Background: a robot vacuum drives on two 65 mm wheels with soft treads. Each hub joins a steel axle to its tread, beside a gear case that hair must not enter.

- Datum: axle axis; z 0 at the gear case's wall, wheel toward −z.
- Axle: hexagon 5 mm across flats from z −16 to a shoulder at z −9.5; a retaining clip's face at z −16.15.
- Gear case: a fixed tube round the axle, 13.8 mm in diameter, reaching to z −8.
- Tread: thermoplastic elastomer, moulded on to the finished hub, z −17.5 to −1.5, 5 mm thick.
- Load 13 N; torque 0.2 N m, 0.5 N m at peak, both ways.
- Dust, hair and damp floors.
- 120,000 a year.

The tread is moulded on, so the hub must bond with the elastomer and withstand its injection. ABS does, and six keys standing 1.2 mm out of the 55 mm rim carry torque even if the bond lets go.

A 2 mm web at the inner side joins rim and centre, stiffened by six 1.4 mm ribs. The dish opens toward the gear case, so it can swallow the case's tube and keep the wheel close to its bearing.

Round that tube stands a thin ring that overlaps it by 5 mm with a gap of about 0.7 mm. Hair has to turn back on itself to reach the axle.

The hexagonal bore is 6.4 mm long, from the shoulder almost to the clip. At 0.5 N m, six half-flats of 1.4 × 6.4 mm at about 1 mm lever see a peak pressure near 19 MPa, which ABS bears.

CAD program (CadQuery, mm):

```python
"""Wheel hub."""

import math
import cadquery as cq

WALL = 2
DRAFT = 0.6
COVE = WALL / 2
WHEEL_W = 16
TRACK = 230
RIM_R = 27.5
ARM_X = 124.5

AXLE_FLATS = (5, 8)
AXLE_HEX = (-16, -9.5)
WHEEL_MID = TRACK / 2 - ARM_X
WHEEL_IN, WHEEL_OUT = WHEEL_MID - WHEEL_W / 2, WHEEL_MID + WHEEL_W / 2


def round_marks(x0, x1, width, start, end, count, angle=0):
    """Drafted radial bars, evenly spaced about the axle."""
    return (
        cq.Workplane("XY", origin=(0, 0, start))
        .polarArray((x0 + x1) / 2, angle, 360, count)
        .rect(x1 - x0, width)
        .extrude(end - start, taper=DRAFT)
    )


def make_wheel_hub():
    web = AXLE_HEX[0] + 0.1
    floor = web + WALL
    profile = [
        (0, web), (RIM_R - 2.2, web), (RIM_R - 2, WHEEL_IN), (RIM_R, WHEEL_IN),
        (RIM_R - 0.2, WHEEL_OUT), (RIM_R - 1.9, WHEEL_OUT), (RIM_R - 2.1, floor),
        (9.2, floor), (9, -3), (7.6, -3), (7.4, floor),  # the inner ring keeps hair out
        (5.2, floor), (5.1, AXLE_HEX[1]), (0, AXLE_HEX[1]),
    ]
    hub = (
        cq.Workplane("XZ")
        .polyline(profile)
        .close()
        .revolve(360, (0, 0, 0), (0, 1, 0))
        .edges("%CIRCLE")
        .edges(cq.selectors.BoxSelector((-1, -1, floor - 0.1), (1, 1, floor + 0.1)))
        .fillet(COVE)
    )
    ribs = round_marks(8.6, RIM_R - 1.5, 1.4, floor, -6, 6)
    keys = round_marks(RIM_R - 1, RIM_R + 1.2, 2.4, WHEEL_IN, WHEEL_OUT - 3, 6, 30)  # keys for the tyre
    axle = (
        cq.Workplane("XY", origin=(0, 0, web))
        .polygon(6, (AXLE_FLATS[0] + 0.05) / math.cos(math.pi / 6))
        .extrude(AXLE_HEX[1] - web)
    )
    return hub.union(ribs).union(keys).cut(axle)


result = make_wheel_hub()
```
